- Insulates the underside of a small circuit board that stands over another one in a drone.
- Upper board: 18 x 24 mm, with fifteen soldered wire ends underneath: six at y = 10.8 and six at y = −10.8, both from x = −7.1 to 0.8, and three at x = 7.6, from y = −3.5 to −0.5. Datum: its centre, X along the 18 mm side, seen from above.
- The boards are 5 mm apart, held by two pin headers with bodies 3.8 x 2.1 mm, centred at (3.8, −10.3) and (−2.5, 9.1), long side along X.
- A wire harness crosses the lower board, up to about 3.1 mm above it. Nothing may press on that board, because it carries a motion sensor on soft mounts.
- No load beyond the pad's own weight; vibration in flight.
- 2,000 a year.

The harness leaves 1.9 mm under the upper board. A 1.5 mm foam sheet covers most of the underside and still hangs free of the wires, so it cannot press on the sensor's board.

Self-adhesive foam needs no other fixing and weighs almost nothing. The outline follows the board, set in by 0.3 mm along the two 24 mm edges and 0.4 mm at one 18 mm edge. It stops 0.4 mm short of the headers' long sides and of the end of the one in the step, or 0.36 mm at the rounded inner corner of the step. One header lies near a corner, so the pad is stepped round it. The other stands near the middle of its edge, and there the pad simply ends early, which keeps the shape to six corners but leaves the six solder ends along that edge without foam: the pad stops at y = 7.65, and they lie at y = 10.8. Foam would be too narrow there, with only 1.85 mm between the header and the board's edge. So a bead of neutral-cure electronics silicone, 10 mm long and at least 0.5 mm thick over their tips, insulates these six ends. It is laid once the headers are soldered, and a nozzle reaches the ends from the side, 1.2 mm in from the board's edge.

The foam covers the other nine. The tightest is the joint at (0.8, −10.8), in a 0.7 mm hole, which lies 0.28 mm inside the pad's rounded corner; with a gap of 0.8 mm at the header's end it would reach 0.1 mm past it. The five outer corners have a 1 mm radius, so they do not lift easily. The inner one has 0.5 mm, because 1 mm would leave only 0.15 mm to the header.

A flat outline in soft sheet is work for a steel-rule die.

The part in CadQuery (millimetres):

```python
"""Driver pad. The driver is the upper board; its centre is the origin in X and Y. Z points up, and the adhesive is on the top face, z = 1.5."""

import cadquery as cq

STACK_X = 15.5
HEADERS = [(3.3, -10.3), (-3, 9.1)]
HEADER_PITCH = 1.27
HEADER_W = 2.1
DRIVER_X = 15
DRIVER_W = 24
FOAM_L, FOAM_T, FOAM_R, FOAM_GAP = 17.4, 1.5, 1, 0.4  # insulates the driver's underside, and touches nothing beneath it
WIRE_PITCH = 1.5


def row(x, y, count=3, across=False, pitch=WIRE_PITCH):
    """Pads in line, fore and aft unless they lie across."""
    steps = [(i - (count - 1) / 2) * pitch for i in range(count)]
    return [(x, y + step) if across else (x + step, y) for step in steps]


HEADER_HOLES = [row(x, y, pitch=HEADER_PITCH) for x, y in HEADERS]
FEED_HOLES = [[(x + STACK_X - DRIVER_X, y) for x, y in holes] for holes in HEADER_HOLES]


def driver_pad_plan():
    """It stops short of both pin headers. A bead of silicone covers the six solder ends beyond the second one."""
    ((x, y), *_), ((_, left), *_) = FEED_HOLES
    half, right, clear = FOAM_L / 2, FOAM_GAP - DRIVER_W / 2, HEADER_W / 2 + FOAM_GAP
    end = x - HEADER_PITCH / 2 - FOAM_GAP  # close to the header's end, to cover the solder end beside it
    corners = [(-half, right), (end, right), (end, y + clear), (half, y + clear), (half, left - clear), (-half, left - clear)]
    return [(*corner, FOAM_R / 2 if i == 2 else FOAM_R) for i, corner in enumerate(corners)]  # the inner corner is tighter, to clear the header


corners = driver_pad_plan()
pad = cq.Workplane("XY").polyline([(x, y) for x, y, _ in corners]).close().extrude(FOAM_T)
for x, y, radius in corners:
    pad = pad.edges(cq.selectors.NearestToPointSelector((x, y, FOAM_T / 2))).fillet(radius)

result = pad
```
